One side of a mobile robot's cabinet is closed by a cover that comes off for service, 200 a year. From the vehicle's centre at floor level, it starts above the deck at 317 mm, follows the side at y 325 from x −109 to an R50 corner and the end face at x 526 back to y 123, up to a shelf whose top is at 806; over the tower (x ±109) it goes on up to the roof at 1,089 and in to the arm's plate at y 130. M3 threads wait behind it at x ±95 (heights 347, 685, 1,022), x 434 and y 137 (347, 685), and x 118, 465, y 135, 265 (803), and it shows at x 0 a 70 mm service hole (358), a 70 mm square stop recess (587, another at y 223 on the end), a 56 mm loudspeaker (709) and a 104 mm scanner recess (942).

I make the whole side from one 1.5 mm DC01 sheet, so no seam crosses the face and one person can take it off: it weighs under 6 kg. At 200 a year a moulded panel of this size wouldn't repay its tool.

The blank is an L. Its low, long part is rolled round the corner at R50; its upper part is only as wide as the tower and is bent twice, over a 14 mm bevel into the roof. The corner's curve starts at x 476 and the roof's bends end at x 109, so the two never cross.

The roof stops 0.5 mm short of the arm's plate, and the lower edge hangs 0.5 mm above the deck. Fourteen 3.4 mm holes take the M3 screws. Round the recesses, 3 mm holes take flush studs, which hold the inserts from behind and don't show.

The model, in FreeCAD:

```python
"""Speaker cover. Drawn on the +y side; the one with the screen is fitted half a turn round."""

import math
import FreeCAD as App
import Part
from FreeCAD import Vector

CLEAR = {3: 3.4, 4: 4.5, 5: 5.5, 6: 6.6, 8: 9.0, 10: 11.0}
HALF_L, HALF_W, CORNER_R = 526, 325, 50
SKIN = 1.5  # skirts, side covers and tower walls
DECK_Z = 317
TOWER_X = 109
ROOF_Z = 1089
ROOF_BEVEL = 14
NEST_Z, NEST_T, NEST_Y = 800, 6, 101  # NEST_Z: underside of the upper nests
PILLAR_X = 420
PILLAR_Y = 123
STOP_Z, PILLAR_STOP_Y = 587, 223
CUP = 70
CUP_R = 14
LIDAR_Z = 942
DISH_D = 104
STUD = (3, 10)
STUD_OUT = 8
COVER_SCREW_Z = (347, 685, 1022)
SERVICE_D = 70
SERVICE_Z = 358
SPEAKER_D, SPEAKER_Z = 56, 709
ARM_PLATE_Y = 130


def facing(at, way, x):
    """A place whose z points that way: out of the face, for a hole and for its screw."""
    return App.Placement(at, App.Rotation(x, way.cross(x), way, "ZXY"))


def circle_of(pcd, angles):
    return [
        App.Placement(
            Vector(pcd / 2 * math.cos(math.radians(a)), pcd / 2 * math.sin(math.radians(a)), 0),
            App.Rotation(),
        )
        for a in angles
    ]


def evenly(n):
    return [(k + 0.5) * 360 / n for k in range(n)]


def folded(points, t, radii):
    """The section of sheet bent to the left: it lies to the left of the corner points, and has these inside radii."""
    points = [Vector(x, y, 0) for x, y in points]
    ways = [(b - a).normalize() for a, b in zip(points, points[1:])]
    left = [Vector(-w.y, w.x, 0) for w in ways]
    sides = []
    for side in (0, t):
        edges = []
        here = points[0] + left[0] * side
        for k, r in enumerate(radii):
            reach = r + t
            setback = reach * math.tan(ways[k].getAngle(ways[k + 1]) / 2)
            centre = points[k + 1] - ways[k] * setback + left[k] * reach
            middle = (left[k] + left[k + 1]).normalize()
            arc = [centre - n * (reach - side) for n in (left[k], middle, left[k + 1])]
            edges += [Part.makeLine(here, arc[0]), Part.Arc(*arc).toShape()]
            here = arc[2]
        edges.append(Part.makeLine(here, points[-1] + left[-1] * side))
        sides.append(edges)
    outer, inner = sides
    start = Part.makeLine(points[0] + left[0] * t, points[0])
    end = Part.makeLine(points[-1], points[-1] + left[-1] * t)
    return Part.Face(Part.Wire(outer + [end] + inner[::-1] + [start]))


def drilled(places, d, depth):
    """The cutters for round holes, standing 1 mm proud of the sheet on both sides."""
    drill = Part.makeCylinder(d / 2, depth + 2, Vector(0, 0, -depth - 1))
    return [drill.transformed(p.toMatrix()) for p in places]


def window(place, w, h, r, depth=6):
    """The cutter for a rounded rectangle on the xy plane of a place."""
    block = Part.makeBox(w, h, 2 * depth, Vector(-w / 2, -h / 2, -depth))
    corners = [e for e in block.Edges if e.BoundBox.ZLength > depth]
    return block.makeFillet(r, corners).transformed(place.toMatrix())


def on_side(x, z):
    return facing(Vector(x, HALF_W, z), Vector(0, 1, 0), Vector(-1, 0, 0))


def on_end(y, z):
    return facing(Vector(HALF_L, y, z), Vector(1, 0, 0), Vector(0, 1, 0))


OPEN_EDGE_SCREWS, CLOSED_EDGE_SCREWS = ([on_side(s * (TOWER_X - 14), z) for z in COVER_SCREW_Z] for s in (-1, 1))
PILLAR_SCREWS = [p for z in COVER_SCREW_Z[:2] for p in (on_side(PILLAR_X + 14, z), on_end(PILLAR_Y + 14, z))]
COVER_TOP_SCREWS = [on_side(x, NEST_Z + NEST_T / 2) for x in (118, 465)] + [on_end(NEST_Y + y, NEST_Z + NEST_T / 2) for y in (34, 164)]
COVER_STOPS = [on_side(0, STOP_Z), on_end(PILLAR_STOP_Y, STOP_Z)]
CUP_STUDS = circle_of((CUP - 2 * CUP_R) * math.sqrt(2) + 2 * (CUP_R + STUD_OUT), evenly(4))
DISH_STUDS = circle_of(DISH_D + 2 * STUD_OUT, (90, 210, 330))
COVER_SCREWS = OPEN_EDGE_SCREWS + CLOSED_EDGE_SCREWS + PILLAR_SCREWS


def cup_window(place):
    return [window(place, CUP, CUP, CUP_R)] + drilled([place * p for p in CUP_STUDS], STUD[0], SKIN)


bevel = ROOF_Z - ROOF_BEVEL

skirt = folded([(HALF_L, PILLAR_Y), (HALF_L, HALF_W), (-TOWER_X, HALF_W)], SKIN, [CORNER_R - SKIN])
skirt.translate(Vector(0, 0, DECK_Z + 0.5))
skirt = skirt.extrude(Vector(0, 0, NEST_Z + NEST_T - DECK_Z - 0.5))

tower = folded([(HALF_W, NEST_Z), (HALF_W, bevel), (HALF_W - ROOF_BEVEL, ROOF_Z), (ARM_PLATE_Y + 0.5, ROOF_Z)], SKIN, [SKIN] * 2)
tower = tower.transformed(facing(Vector(-TOWER_X, 0, 0), Vector(1, 0, 0), Vector(0, 1, 0)).toMatrix())
tower = tower.extrude(Vector(2 * TOWER_X, 0, 0))

cover = skirt.fuse(tower).removeSplitter()

holes = []
for place in COVER_STOPS:
    holes += cup_window(place)
dish = on_side(0, LIDAR_Z)
holes += drilled([dish], DISH_D, SKIN)
holes += drilled([dish * p for p in DISH_STUDS], STUD[0], SKIN)
holes += drilled([on_side(0, SERVICE_Z)], SERVICE_D, SKIN)
holes += drilled(COVER_SCREWS + COVER_TOP_SCREWS, CLEAR[3], SKIN)
holes += drilled([on_side(0, SPEAKER_Z)], SPEAKER_D, SKIN)

result = cover.cut(holes)
Part.show(result)
```
